Four of these hold a 55-inch display module against a soft foam seal at its front. The module's weight stands on rubber blocks, so each part only presses it forward, with about 25 N.

Take the frame screw as datum: M4, in the rear face of a cross member, 15 mm from the member's edge. The display's edge is 20 mm from the screw. The display's own M4 thread is 42 mm away, in a face that lies 11 mm further forward than the member's.

The display may sit up to 2 mm out of place against the welded frame, both sideways and up or down. The technician works from behind with a screwdriver. Dry indoor air inside a closed housing. Quantity: 1,200 a year.

Two parallel faces 11 mm apart call for a Z. I laser-cut it from 1.5 mm DC01 sheet, bend it twice, tumble the edges and zinc plate it.

It is 40 mm wide, and the step stands just past the display's edge, 21 mm from the frame screw. If the frame end alone were clamped, 25 N at 42 mm would give 1.05 N m. The section beside the slot has about 13 mm³, so the stress is near 80 MPa.

Both holes are slots for M4 with 4 mm between end centres. The one on the frame runs up and down, the one on the display sideways. Together they take up 2 mm either way in both directions, and the screws are tightened once the display sits true.

CAD program (build123d, mm):

```python
"""LCD bracket."""

from build123d import *

CLEAR = {2: 2.4, 3: 3.4, 4: 4.5, 8: 9}
SLAB_D = 50
GLASS_T = 4
GLASS_GAP = 1
TAPE_T = 1
CARRIER_T = 1.5
GLASS_Y = GLASS_GAP - SLAB_D / 2
CARRIER_Y = GLASS_Y + GLASS_T + TAPE_T
FRAME_Y = CARRIER_Y + CARRIER_T
CROSS_D = 30
CROSS_Y = FRAME_Y + CROSS_D
LCD_T = 17
SEAL_GAP = 2
LCD_Y = FRAME_Y + SEAL_GAP
LCD_BACK = LCD_Y + LCD_T
BRACKET_W = 40
BRACKET_T = 1.5
BRACKET_SPAN = 42
BRACKET_END = 11


def folded(plane, points, t, radius=None):
    """The section of a bent sheet: points on its middle line, the inside radius one thickness unless given."""
    with BuildSketch(plane) as section:
        with BuildLine():
            FilletPolyline(*points, radius=(radius or t) + t / 2)
        trace(line_width=t)
    return section.sketch


mid, drop = BRACKET_T / 2, CROSS_Y - LCD_BACK
points = [(-BRACKET_END, mid), (BRACKET_SPAN / 2, mid), (BRACKET_SPAN / 2, mid - drop), (BRACKET_SPAN + BRACKET_END, mid - drop)]
with BuildPart() as bracket:
    extrude(folded(Plane.YZ, points, BRACKET_T), amount=BRACKET_W / 2, both=True)
    with BuildSketch():
        SlotCenterToCenter(4, CLEAR[4], rotation=90)
        with Locations((0, BRACKET_SPAN)):
            SlotCenterToCenter(4, CLEAR[4])
    extrude(amount=drop, both=True, mode=Mode.SUBTRACT)

result = bracket.part
```
